This lid closes a robot mower's electronics tub against water jets and carries the units on top; 10,000 are needed a year. Places are x/y/z in mm from centre line, rear axle (nose negative) and ground, mirrored unless signed. The rim at z165 has its seal along 72/-390, 112/-345, 112/-95, 160/-62, 160/54, 108/68, 108/118; screws rise at 45/-401.5, 100.5/-375, 123.5/-278, 123.5/-205, 123.5/-125, 171.5/-46, 171.5/45.5, 119.5/100, 66/129.5, and 6 mm pins at 123.5/-170. Above rest the cover (88/-285/244, 128/-5/272), the panel's inlay (+0/-212/262, 50/-146/268) with a sponge gasket that seals on the lid round a 74 × 70 board at y-164, the lidar bracket (28/-77/261, 28/31/261; 100 N at z347) and the stop button with springs (30/82/256; 200 N). Sensor boards hang at 22/-218/244 and 22/72.5/244; a lift screw reaches +0/-94/251. Leads, vent and antenna need 12 mm holes at -46/-222, -92/-130, +0/-325, and 20 mm at +0/-23.

The lid must stay flat on a long seal while loads arrive from above. I mould it in PP-GF30, which is stiff and hardly takes up water. The walls are about 4 mm. A low deck at z 190 covers the nose, and a hump rises to 256 over the lift screw and the sensor boards, leaving 1 mm over the screw's tip. Round the display board the hump grows into a well, so the board lies in the dry room. The well is open at the top, and the inlay's gasket on its rim keeps the water out.

The rim screws enter bosses on ears outside the seal. Their pilots are blind, 13.5 mm deep, so no rim screw opens a path for water. Hollow towers carry cover and panel; their screws come from inside and need sealing washers. Ribs of 3 mm tie the outer towers to the hump or deck. The bracket's bosses are blind too. The lidar's 100 N acts 86 mm above them and pulls up the front or the rear pair with 100 × 86 / 108 = 80 N.

CAD program (build123d, mm):

```python
"""Lid."""

import math
from build123d import *

LIDAR_Y = -23
PANEL_Y = -170
PANEL_Z = 280.8
PANEL_TILT = 4.3
DISPLAY_WELL, WELL_Y, WELL_WALL, WELL_DEPTH = (79, 75, 4), -164.3, 3.6, 4.2  # the lid rises round the display board to this depth under the panel
WELL_FRONT_TOWER, WELL_SIDE_TOWER = (0, -212, 262), (50, -146, 268)  # three screws draw the inlay down on the gasket, and these towers of the lid set its squeeze
BUTTON_Y = 82
BUTTON_POSTS = [(30, BUTTON_Y), (-30, BUTTON_Y)]
WALL = 4
RIM_Z = 165
TUB_OUTLINE = [(72, -390, 20), (112, -345, 25), (112, -95, 15), (160, -62, 15), (160, 54, 12), (108, 68, 12), (108, 118, 20)]
FLANGE_OUT = 6.5
LUGS_AT = [((45, -401.5), -90), ((100.5, -375), -42), ((123.5, -278), 0), ((123.5, -205), 0), ((123.5, -125), 0), ((171.5, -46), 0), ((171.5, 45.5), 0), ((119.5, 100), 0), ((66, 129.5), 90)]  # a lid screw, and the way out of the wall
LID_SCREWS = [at for at, _ in LUGS_AT]
LUG_WIDTH = 16
LUG_REACH = 6.5
LUG_ROOT = 18
GUSSET_T = 2.8
LID_PIN = (123.5, -170)
LID_PIN_D = 6
LID_Z, HUMP_Z, HUMP = 190, 256, (164, 356, 30, (0, -72))
COVER_TOWERS = [(88, -285, 244), (128, -5, 272)]
LID_RIBS = [((-1, -285), (88, -285), 222), ((45, -256), (45, -365), 208), ((70, -5), (128, -5), 235), *(((70, y), (104, y), 228) for y in (-200, -150, -100)), *(((70, y), (150, y), 215) for y in (-40, 35))]  # the two along the nose stop short of the hump, so that rain runs off
BRACKET_FOOT = (28, 54)
BRACKET_Z = HUMP_Z + 5
ANTENNA, VENT, GROMMET_HOLE, WIDE_HOLE = (0, -325), (-92, -130), 12, 20  # the wide hole passes an RJ45 or a VH plug, the other a PH plug
LIDAR_GROMMET = (0, LIDAR_Y)
PANEL_GROMMET = (-46, -222)
PILOT = {2.9: 2.3, 3.5: 2.7, 4.2: 3.2}  # holes for thread-forming screws
CLEAR = {2.9: 3.2, 3.5: 3.9, 4.2: 4.6}
SENSOR_SCREW = (22, 0)
HALL = (2.2, -9.5)
HOME_BOARD_AT = (0, -218, 244)
STOP_BOARD_AT = (0, BUTTON_Y + HALL[1], 244)


def polar(r, angle):
    return r * math.cos(math.radians(angle)), r * math.sin(math.radians(angle))


def flipped(points):
    return [(-p[0], *p[1:]) for p in points]


def both(points):
    """The places given, and those on the other side."""
    return list(points) + flipped(points)


def whole(half):
    """A closed outline from its left half."""
    return list(half) + flipped([p for p in half[::-1] if p[0]])


def grown(points, by):
    """An outline of corners (u, v) or (u, v, radius), moved outward."""
    turn = math.copysign(1, sum(a[0] * b[1] - a[1] * b[0] for a, b in zip(points, points[1:] + points[:1])))
    out = []
    for a, p, b in zip(points[-1:] + points[:-1], points, points[1:] + points[:1]):
        m, n = ((Vector(v[:2]) - Vector(u[:2])).normalized().cross(Vector(0, 0, turn)) for u, v in ((a, p), (p, b)))
        q = Vector(p[:2]) + (m + n) * (by / (1 + m.dot(n)))
        out.append((q.X, q.Y, *(max(r + by * math.copysign(1, m.cross(n).Z * turn), 0.3) for r in p[2:])))
    return out


def outline(corners, plane=Plane.XY):
    """A face from corners (u, v, radius); a radius of 0 stays sharp."""
    path = []
    for a, p, b in zip(corners[-1:] + corners[:-1], corners, corners[1:] + corners[:1]):
        at = Vector(p[:2])
        m, n = ((Vector(q[:2]) - at).normalized() for q in (a, b))
        half = math.radians(m.get_angle(n)) / 2
        leg, bulge = p[2] / math.tan(half), p[2] / math.sin(half) - p[2]
        path.append((at + m * leg, at + (m + n).normalized() * bulge, at + n * leg))
    edges = []
    for (start, middle, end), following in zip(path, path[1:] + path[:1]):
        edges += [Edge.make_three_point_arc(start, middle, end)] if (start - end).length > 1e-6 else []
        edges.append(Edge.make_line(end, following[0]))
    return plane * Face(Wire(edges))


def oblong(width, length, radius, at=(0, 0)):
    return [(at[0] + i * width / 2, at[1] + j * length / 2, radius) for i, j in ((1, -1), (1, 1), (-1, 1), (-1, -1))]


def prism(corners, z0, z1, draft=0, plane=Plane.XY):
    """The outline carried from z0 to z1 along the plane's normal, narrowing by the draft."""
    start = outline(corners, plane.offset(z0))
    if not draft:
        return Solid.extrude(start, plane.z_dir * (z1 - z0))
    end = outline(grown(corners, -abs(z1 - z0) * math.tan(math.radians(draft))), plane.offset(z1))
    return Solid.make_loft([start.outer_wire(), end.outer_wire()], ruled=True)


def post(at, d, z0, z1, draft=0, plane=Plane.XY):
    """A round of diameter d at z0, narrowing toward z1 by the draft."""
    base = Plane(plane.from_local_coords((*at[:2], z0)), x_dir=plane.x_dir, z_dir=plane.z_dir * math.copysign(1, z1 - z0))
    height = abs(z1 - z0)
    return Solid.make_cone(d / 2, d / 2 - height * math.tan(math.radians(draft)), height, base) if draft else Solid.make_cylinder(d / 2, height, base)


def rib(a, b, width, z0, z1, draft=0.6):
    """A rib from a to b that stands on z0."""
    side = (Vector(b) - Vector(a)).normalized().cross(Vector(0, 0, width / 2))
    return prism([(p.X, p.Y, 0) for p in (Vector(a) + side, Vector(b) + side, Vector(b) - side, Vector(a) - side)], z0, z1, draft)


WELL_TOWERS = [WELL_FRONT_TOWER, *both([WELL_SIDE_TOWER])]
LID_TOWERS = both(COVER_TOWERS) + WELL_TOWERS


def mirrored(shape):
    return shape.mirror(Plane.YZ)


PANEL_PLANE = Plane(Location((0, PANEL_Y, PANEL_Z), (PANEL_TILT, 0, 0)))


def rim_line(out):
    return grown(whole(TUB_OUTLINE), out)


def lug_plane(at, angle):
    return Plane((*at, 0), x_dir=(*polar(1, angle), 0), z_dir=(0, 0, 1))


def lug_outline(root):
    half = LUG_WIDTH / 2
    return [(-root, -half, 0), (LUG_REACH, -half, 5), (LUG_REACH, half, 5), (-root, half, 0)]


def shifted(places, by):
    return [(x + by[0], y + by[1]) for x, y in both(places)]


def lid_form(wall):
    """The lid as a solid body set in by wall: a low deck, a hump over lift and main board, a well round the display board, four towers for the cover and three for the inlay."""
    deck = prism(rim_line(-0.5 - wall + 0.1 * wall), RIM_Z - wall, LID_Z - wall, 6)
    hump = prism(grown(oblong(*HUMP), -wall), LID_Z - 6, HUMP_Z - wall, 4)
    well = prism(grown(oblong(*DISPLAY_WELL, (0, WELL_Y)), WELL_WALL - 0.9 * wall), PANEL_Z, HUMP_Z - 6, -0.6)
    well -= prism(oblong(200, 200, 0), wall / 4 - WELL_DEPTH, 20, plane=PANEL_PLANE)
    return deck + hump + well + [post(at, 19 - 1.8 * wall, z - wall, LID_Z - 6, -2) for *at, z in LID_TOWERS]


def lid_bosses():
    """Screw bosses under the hump: place, screw and lower end."""
    return [(at, 2.9, board[2]) for board in (HOME_BOARD_AT, STOP_BOARD_AT) for at in shifted([SENSOR_SCREW], board)]


BRACKET_SCREWS = [(x, LIDAR_Y + s * y) for x, y in both([BRACKET_FOOT]) for s in (1, -1)]

roof, planes = HUMP_Z - WALL, [lug_plane(*lug) for lug in LUGS_AT]
# Each screw's boss stands on an ear, and a rib ties it to the wall; two more ears take the tub's pins
ears = [prism(lug_outline(LUG_ROOT / 2), RIM_Z, RIM_Z + WALL - 0.5, 2, plane) for plane in planes + [lug_plane(LID_PIN, 0)]] + [post(at, 9.5, RIM_Z, RIM_Z + 16, 1) for at in LID_SCREWS]
ears += [prism(oblong(LUG_ROOT, GUSSET_T, 0, (-LUG_ROOT / 2, 0)), RIM_Z + 1, RIM_Z + 15, 0.6, plane) for plane in planes]
with BuildPart() as lid:
    add(lid_form(0))
    add(prism(rim_line(FLANGE_OUT), RIM_Z, RIM_Z + WALL, 2))
    add(ears + [mirrored(part) for part in ears])
    add([rib((s * a[0], a[1]), (s * b[0], b[1]), 3, LID_Z - 1, z) for s in (1, -1) for a, b, z in LID_RIBS])
    add(lid_form(WALL), mode=Mode.SUBTRACT)
    add([post(at, 2.2 * d, roof + 1, z, 1) for at, d, z in lid_bosses()] + [post(at, 9, roof + 1, z, 1) for at in BRACKET_SCREWS for z in (BRACKET_Z, BRACKET_Z - 14.5)])
    add([post(at, 5.1, HUMP_Z, HUMP_Z + 22, 0.5) for at in BUTTON_POSTS])
    add([post(at, PILOT[d] + 0.1, z, roof + 1, 0.5) for at, d, z in lid_bosses()] + [post(at, PILOT[4.2] + 0.1, BRACKET_Z, BRACKET_Z - 12.5, 0.5) for at in BRACKET_SCREWS], mode=Mode.SUBTRACT)
    add([post(at, PILOT[4.2] + 0.1, RIM_Z, RIM_Z + 13.5, 0.5) for at in both(LID_SCREWS)] + [post(at, CLEAR[4.2], z - WALL, z) for *at, z in LID_TOWERS], mode=Mode.SUBTRACT)
    add([post(at, GROMMET_HOLE, z, z - WALL, 0.6) for at, z in [(ANTENNA, LID_Z), (VENT, LID_Z), (PANEL_GROMMET, HUMP_Z)]] + [post(LIDAR_GROMMET, WIDE_HOLE, HUMP_Z, roof, 0.6)], mode=Mode.SUBTRACT)
    add([post(at, LID_PIN_D + 0.8, RIM_Z, RIM_Z + WALL, 2) for at in both([LID_PIN])], mode=Mode.SUBTRACT)

result = lid.part
```
